A control board in a sweeping robot sits on an upright steel sheet, where dust and stray water reach it. It needs a closed cover that all its cables enter through sealed connectors.

Datum: the board's centre, on the sheet.
- Board: 180 × 100, its parts up to 18 off the sheet.
- Twelve M12 panel connectors, each reaching 12 inward from the cover's outside, with nuts 18 across flats. Above the board they stand at −72, −50, −26, 0, 26, 50 and 72; below it at −50, −26, 0, 26 and 50.
- Their wires need about 15 to bend before the board's edge.
- The sheet has four M5 threads on a 250 × 120 grid. A flat foam gasket lies on it, held to 1.6 thick by washers.
- The cover comes off for service with its connectors in place.
- 200 a year.

Twelve connectors want twelve flat places in the walls, and these set the sizes. A nut 18 across flats is 20.8 over its corners, so the wall must be flat from about 6.6 to 27.4 up, with the holes at 17. I make the tray 40 deep: a 6 radius at the foot and 12 at the top leave just that band free.

Inside it is 220 × 160. From the outside of the long walls the connectors reach in 12, and almost 20 remains to the board's edge for the wires.

At this volume I vacuum-form it from 3 mm ABS, which insulates and needs only one simple tool. The walls lean 4 degrees to come off it, and the 12.2 holes are drilled square to the leaning wall, so that each O-ring seats evenly. A flat rim, 26 wide beyond the tray's inside, presses the gasket and has the four 5.5 screw holes.

The model, in CadQuery:

```python
"""Board cover. Its origin is on the board's centre line at the rim's underside, 1.6 off the sheet; y runs up the sheet and z away from it."""

import math
import cadquery as cq

CLEAR = {3: 3.4, 4: 4.5, 5: 5.5, 6: 6.6, 8: 9, 10: 11}
COVER_T = 3
COVER_RIM = 26
BOARD_SOCKETS = {"supply": (-72, 1), "lift supply": (-50, 1), "left lift": (-26, 1), "right lift": (0, 1), "roller lift": (26, 1), "shaker": (50, 1), "lamps": (72, 1),
                 "ultrasonic": (-50, -1), "relay": (0, -1), "dock": (26, -1), "CAN": (50, -1), "fan": (-26, -1)}  # x, and the upper or lower edge
BOARD_COVER = (220, 160, 40)
BOARD_COVER_SCREWS = (250, 120)
PORT_Z = 17
CABLE_PORT = 12.2
LOW = (True, True, False)
SIDES = (1, -1)  # the upper and the lower edge


def sin(a):
    return math.sin(math.radians(a))


def cos(a):
    return math.cos(math.radians(a))


def tan(a):
    return math.tan(math.radians(a))


def tray_body(size, grow):
    """A formed tray's tool on its plate; grown by the wall, the tray's outside."""
    length, width, height = size[0] + 2 * grow, size[1] + 2 * grow, size[2] + grow
    outline = cq.Sketch().rect(length, width).vertices().fillet(size[2] / 5 + 16 + grow)
    body = (
        cq.Workplane("XY")
        .placeSketch(outline)
        .extrude(2 * size[2], taper=4)
        .intersect(cq.Workplane("XY").box(2 * length, 2 * width, height, centered=LOW))
        .faces(">Z").edges().fillet(12 + grow)
    )
    plate = (
        cq.Workplane("XY", origin=(0, 0, grow - 20))
        .box(size[0] + 4 * COVER_RIM, size[1] + 4 * COVER_RIM, 20, centered=LOW)
    )
    foot = cq.selectors.BoxSelector(
        (-length / 2 - 1, -width / 2 - 1, grow - 0.1),
        (length / 2 + 1, width / 2 + 1, grow + 0.1),
    )
    return body.union(plate).edges(foot).fillet(6 - grow)


def tray(size):
    return (
        tray_body(size, COVER_T)
        .cut(tray_body(size, 0))
        .intersect(
            cq.Workplane("XY").box(size[0] + 2 * COVER_RIM, size[1] + 2 * COVER_RIM, 2 * size[2], centered=LOW)
        )
    )


def tray_wall(size, side, z):
    """The outside of a tray's upper or lower wall, at this height; its x is the tray's."""
    half = size[1] / 2 + COVER_T - z * tan(4)
    return cq.Plane(origin=(0, side * half, z), xDir=(1, 0, 0), normal=(0, side * cos(4), sin(4)))


screw_holes = (
    cq.Workplane("XY")
    .rarray(*BOARD_COVER_SCREWS, 2, 2)
    .circle(CLEAR[5] / 2)
    .extrude(COVER_T)
)
part = tray(BOARD_COVER).cut(screw_holes)

for side in SIDES:
    ports = (
        cq.Workplane(tray_wall(BOARD_COVER, side, PORT_Z))
        .pushPoints([(x, 0) for x, s in BOARD_SOCKETS.values() if s == side])
        .circle(CABLE_PORT / 2)
        .extrude(-(COVER_T + 1))
    )
    part = part.cut(ports)

result = part
```
